Design the outer arm of a scissor lift, two per unit, 40,000 a year.

The datum is the crossing in the middle, where the arm turns on a 7.94 mm steel axle. At 267.5 mm to one side it carries a fixed 8 mm roller pin. At 267.5 mm to the other it turns on a 7.94 mm spacer in a fork under the top. The fork is 17.2 mm wide inside, and its back is 12.5 mm from the pivot. A crossbar, 25 mm wide and 15 mm high, meets the arm's inner face 26 mm from the roller pin.

The arm swings between 9 and 45 degrees. The roller's axis runs 16 mm above the desk. Near the bottom of the travel, 170 N press down on the top pivot. Expect 5,000 trips without greasing. Frames cannot be machined after welding.

The worst section is the crossing: 170 N at 264 mm gives 45 Nm. A 15 mm square tube with a 1.5 mm wall keeps a modulus of about 277 mm³ beside a 10 mm hole, so it sees 162 MPa. S355 gives a factor of 2.2.

The two turning joints get oil-soaked bronze bushes, 8 x 10 x 16 mm, so they need no grease. Each sits in a 10 mm hole reamed through both walls, which keeps it in line. The roller pin only needs a plain 8.2 mm hole. All holes are finished before welding.

The tube runs 9 mm past each end hole. Its corners then sweep 11.7 mm, which clears the fork's back by 0.8 mm and the desk by 4.3 mm. A sawn, square end is enough, so the arm is stock tube cut to 553 mm and drilled in a jig.

The model, in CadQuery:

```python
"""Outer arm."""

import cadquery as cq

WALL, TUBE_R = 1.5, 2  # wall and corner of all tubes
ARM, SPAN, ARM_END = 15, 535, 9  # square tube; between its end holes; beyond them
PIN_HOLE = 8.2  # for the roller pin
BUSH_D = 10


def tube(width, height, length):
    outer = cq.Workplane("XY").box(length, width, height).edges("|X").fillet(TUBE_R)
    inner = (
        cq.Workplane("XY")
        .box(length, width - 2 * WALL, height - 2 * WALL)
        .edges("|X")
        .fillet(TUBE_R - WALL)
    )
    return outer.cut(inner)


OUTER_HOLES = [(-SPAN / 2, PIN_HOLE), (0, BUSH_D), (SPAN / 2, BUSH_D)]

part = tube(ARM, ARM, SPAN + 2 * ARM_END)
for x, d in OUTER_HOLES:
    part = part.cut(cq.Workplane("XZ").center(x, 0).circle(d / 2).extrude(ARM, both=True))

result = part
```
